A knee damper needs a floating piston between its oil and a spring, to take up the oil that the rod displaces.

- Bore: 25 mm, hard-anodised aluminium. The free height is 22 mm, from a rim below (25.97 mm outside, 17 mm inside) to a flat floor above.
- Travel: 5.8 mm with each full bend of the knee, at least 2.4 mm in reserve above for cold oil, and 4.5 mm below for hot oil.
- Spring: 16.4 mm across, standing 9 mm below the rim. It is 25.8 mm long with the knee straight and 20.0 mm fully bent, and gives about 125 N at most, with the piston down on the rim.
- Seal: PTFE glide ring 25 × 20.1 × 2.2, sliding face 1.4 mm wide.
- A spill groove in the bore ends 6.7 mm above the rim. The seal must reach it shortly before the piston lands.
- Mineral oil, up to 85 °C in use. 600 a year.

The pressure is low: 125 N / 491 mm² = 0.25 MPa. So a plastic is strong enough, and acetal slides on the anodised bore without a guide band. It is turned in one chucking.

The piston is 8 mm thick, which leaves 14 mm of travel for the 12.7 that is asked. Its diameter is 24.7 mm. From 20 to 85 °C acetal grows about 0.14 mm more than the bore, so 0.16 mm of play remains and it cannot jam.

A cup 17 mm across and 5.5 mm deep takes the spring's end. It keeps the spring central and lets a long spring fit in a short room. The floor above it is 2.5 mm thick. The rim round the cup lands on the rim below.

The seal groove is centred 2.6 mm under the oil face. With the piston down, the upper edge of the seal's face is 6.1 mm above the rim, so it reaches the spill groove 0.6 mm before the stop.

The part in build123d (millimetres):

```python
"""Accumulator piston, from the middle of its oil face at z = 0; the spring's cup opens downward, at z = -8."""

from collections import namedtuple
from build123d import *

EDGE = 0.4  # lead-in of bores and shaft ends
PLAY = 0.03  # running fits, off the shaft
BORE = 25
STORE_BORE = BORE  # the same as for the damper's main piston, on the rod, so that one size of seal serves both
GLIDE_DEPTH = 2.45
GLIDE_WIDTH = 2.2
PISTON_GAP = 0.3
STORE_PISTON_THICK, CUP_D, CUP_DEPTH, STORE_RING_Z = 8, 17, 5.5, -2.6
UP = (Align.CENTER, Align.CENTER, Align.MIN)
Drilled = namedtuple("Drilled", "at along d depth thread pitch tapped ream", defaults=(0, 0, 0, 0))


def drill(*holes):
    """Cuts holes in the piece being built. Threads stand at their major diameter."""
    for hole in holes:
        with Locations(Plane(hole.at, z_dir=hole.along)):
            Cylinder(hole.d / 2, hole.depth, align=UP, mode=Mode.SUBTRACT)
            if hole.thread:
                Cylinder(hole.thread / 2, hole.tapped, align=UP, mode=Mode.SUBTRACT)


def half_section(points):
    """Half section for a revolve about Z: (r, z) corners; (r, z, R) is reached on an arc."""
    with BuildSketch(Plane.XZ, mode=Mode.PRIVATE) as sketch:
        with BuildLine():
            for a, b in zip(points, [*points[1:], points[0][:2]]):
                RadiusArc(a[:2], b[:2], b[2]) if len(b) > 2 else Line(a[:2], b[:2])
        make_face()
    return sketch.sketch


def groove(z, width, d, to):
    """Cuts a square groove about Z, centred on z, from diameter d to diameter to."""
    corners = [(d / 2, z - width / 2), (to / 2, z - width / 2), (to / 2, z + width / 2), (d / 2, z + width / 2)]
    revolve(half_section(corners), Axis.Z, mode=Mode.SUBTRACT)


def pin_outside(d, start, end, play=PLAY):
    r = (d - play) / 2
    return [(r - EDGE, start), (r, start + EDGE), (r, end - EDGE), (r - EDGE, end)]


STORE_PISTON_OUTSIDE = pin_outside(STORE_BORE - PISTON_GAP + PLAY, -STORE_PISTON_THICK, 0)  # acetal takes up 0.13 of this gap at 80 C
STORE_GROOVE = (STORE_RING_Z, GLIDE_WIDTH, STORE_BORE - 2 * GLIDE_DEPTH, STORE_BORE + 1)
SPRING_CUP = Drilled((0, 0, -STORE_PISTON_THICK), (0, 0, 1), CUP_D, CUP_DEPTH)

with BuildPart() as piston:
    revolve(half_section([(0, -STORE_PISTON_THICK), *STORE_PISTON_OUTSIDE, (0, 0)]), Axis.Z)
    groove(*STORE_GROOVE)
    drill(SPRING_CUP)

result = piston.part
```
